- Two of these identical rings sit on the damper tube of a motorcycle rear shock. One holds the coil spring's end and sets its preload, and the other is jammed behind it as a lock.
- Tube thread: M46 x 1.5.
- The spring, 69 mm in mean diameter, bears on the ring through a flat disc of 72 mm outside and 46.3 mm bore, 2 mm thick.
- Greatest spring force: 7.7 kN along the axis.
- The rider turns the rings with a 68-75 hook spanner.
- At the normal setting, 18 mm of tube lies between the disc and the next collar. The pair must be able to back off by at least 8 mm there.
- Spray, grit and road salt.
- 40,000 a year.

The pair has 18 mm of tube and must back off by 8 mm, so each ring may be up to 5 mm thick. I take 4 mm, which leaves 10 mm of back-off.

At 40,000 a year a flat ring suits a compound die, which cuts the outline and a pilot hole from C45 plate in one stroke. The bore is then turned and threaded M46 x 1.5.

The spring pushes at a radius of 34.5 mm and the thread holds at 23 mm. That 11.5 mm lever tries to dish the ring, so the steel is hardened and tempered, and the lock ring behind shares the load. Zinc plating of 8 µm protects it from salt.

The outside is 70 mm, within the spanner's range. Sixteen notches, 6.5 mm wide and 3.5 mm deep, give the spanner a new grip every 22.5°. Their corners have 1 mm radii, which spare both die and ring.

The model, in FreeCAD:

```python
"""Preload ring."""

import FreeCAD as App
import Part
from FreeCAD import Vector

RING_D = 70
RING_T = 4
NOTCHES, NOTCH_W, NOTCH_DEPTH = 16, 6.5, 3.5  # for a 68-75 hook spanner
CYLINDER_D = 46

ring = Part.makeCylinder(RING_D / 2, RING_T)

notch = Part.makeBox(
    2 * NOTCH_DEPTH,
    NOTCH_W,
    RING_T,
    Vector(RING_D / 2 - NOTCH_DEPTH, -NOTCH_W / 2, 0),
)
ring = ring.cut(
    [
        notch.rotated(Vector(0, 0, 0), Vector(0, 0, 1), i * 360 / NOTCHES)
        for i in range(NOTCHES)
    ]
)

upright_edges = [e for e in ring.Edges if e.BoundBox.ZLength > RING_T / 2]
ring = ring.makeFillet(1, upright_edges)

ring = ring.cut(Part.makeCylinder(CYLINDER_D / 2, RING_T))

result = ring
Part.show(result)
```
